A miniature motor's rotor needs an end piece that joins its magnet ring to the shaft. The datum is the face that runs on the upper thrust washer, 2.2 mm across; heights are positive upward.

- The steel ring has a 9.6 mm seat from height 0.8 down to a step at −0.8. Below that its bore is 9.2 mm.
- Twelve magnets, 20° wide and ground to ±0.02 mm, lie between radii 3.7 and 4.58 at 30° pitch. Their upper ends belong at −0.8, and they must be spaced without a jig.
- Fixed coils reach up to −0.25 within a 3 mm radius.
- The 0.98 mm shaft is pressed in and ends at height 5.8. The propeller needs its top 4 mm.
- Torque is 3.2 mN·m at peak, and speed reaches 57,000 rpm.
- Cooling air must pass through.
- Quantity: 12,000 a year.

Light, non-magnetic 6061 suits a piece that carries small loads and positions magnets. The rim and shaft bore are turned in one chucking, so the ring runs true to the shaft. The rim is 9.58 mm, a close glue fit.

A skirt 0.8 mm deep lands on the ring's step and stops the magnets at −0.8. Its 8 mm bore clears the coils. Twelve milled teeth below it, each 9° wide, leave seats of 21°. The spare degree is about 0.08 mm, more than the magnets' width tolerance, and takes the glue.

The plate is only 0.8 mm thick, too short a grip for the shaft. A 3.1 mm boss adds 1 mm and still leaves the propeller its 4 mm. The bore is 0.965 mm, or 0.015 mm tight. It is drilled and then sized with a broach. Four slots of 2.9 × 1.4 mm let air through the plate. Black anodising follows, with the bore plugged.

CAD program (build123d, mm):

```python
"""Rotor cap."""

import math
from build123d import *

UP = (Align.CENTER, Align.CENTER, Align.MIN)
DOWN = (Align.CENTER, Align.CENTER, Align.MAX)
LEAD_IN = 0.1
GLUE_GAP = 0.02
CAP_D, CAP_T = 9.6, 0.8
CAP_RIM = CAP_D - GLUE_GAP  # a close fit for the adhesive; a full press fit would stretch the thin sleeve
BOSS_D, BOSS_H = 3.1, 1
SKIRT_BORE, SKIRT_H = 8, 0.8  # the cap's skirt, on which the magnets stop
SPACER_D, SPACER_H, SPACER_PLAY = 9.1, 0.8, 1  # teeth under the skirt, one between each two magnets; play in degrees
VENTS, VENT_AT, VENT_L, VENT_W = 4, 3.15, 2.9, 1.4
POLES = 12
MAGNET_ARC = 20
SPACER_ARC = 360 / POLES - MAGNET_ARC - SPACER_PLAY
SHAFT_D = 1
JOURNAL_D = SHAFT_D - 0.02  # a plain pin, ground to this size from end to end so that it runs in the bushes
SEAT_BORE = JOURNAL_D - 0.015  # the cap is pressed on; its hole is drilled and then sized with a broach


def polar(radius, angle):
    return radius * math.cos(math.radians(angle)), radius * math.sin(math.radians(angle))


with BuildPart() as cap:
    with Locations((0, 0, -SKIRT_H)):
        Cylinder(CAP_RIM / 2, SKIRT_H + CAP_T, align=UP)
    chamfer(cap.edges().group_by(Axis.Z)[0], LEAD_IN)
    with BuildSketch(Plane.XY.offset(-SKIRT_H)):
        with PolarLocations(0, POLES, 180 / POLES):
            Polygon((0, 0), polar(CAP_D, -SPACER_ARC / 2), polar(CAP_D, SPACER_ARC / 2), align=None)
        Circle(SPACER_D / 2, mode=Mode.INTERSECT)
        Circle(SKIRT_BORE / 2, mode=Mode.SUBTRACT)
    extrude(amount=-SPACER_H)
    Cylinder(SKIRT_BORE / 2, SKIRT_H, align=DOWN, mode=Mode.SUBTRACT)
    Cylinder(BOSS_D / 2, CAP_T + BOSS_H, align=UP)
    Hole(SEAT_BORE / 2)
    Cone(SEAT_BORE / 2 + LEAD_IN, SEAT_BORE / 2, LEAD_IN, align=UP, mode=Mode.SUBTRACT)
    with BuildSketch():
        with PolarLocations(VENT_AT, VENTS):
            SlotOverall(VENT_L, VENT_W, rotation=90)
    extrude(amount=CAP_T, mode=Mode.SUBTRACT)

result = cap.part
```
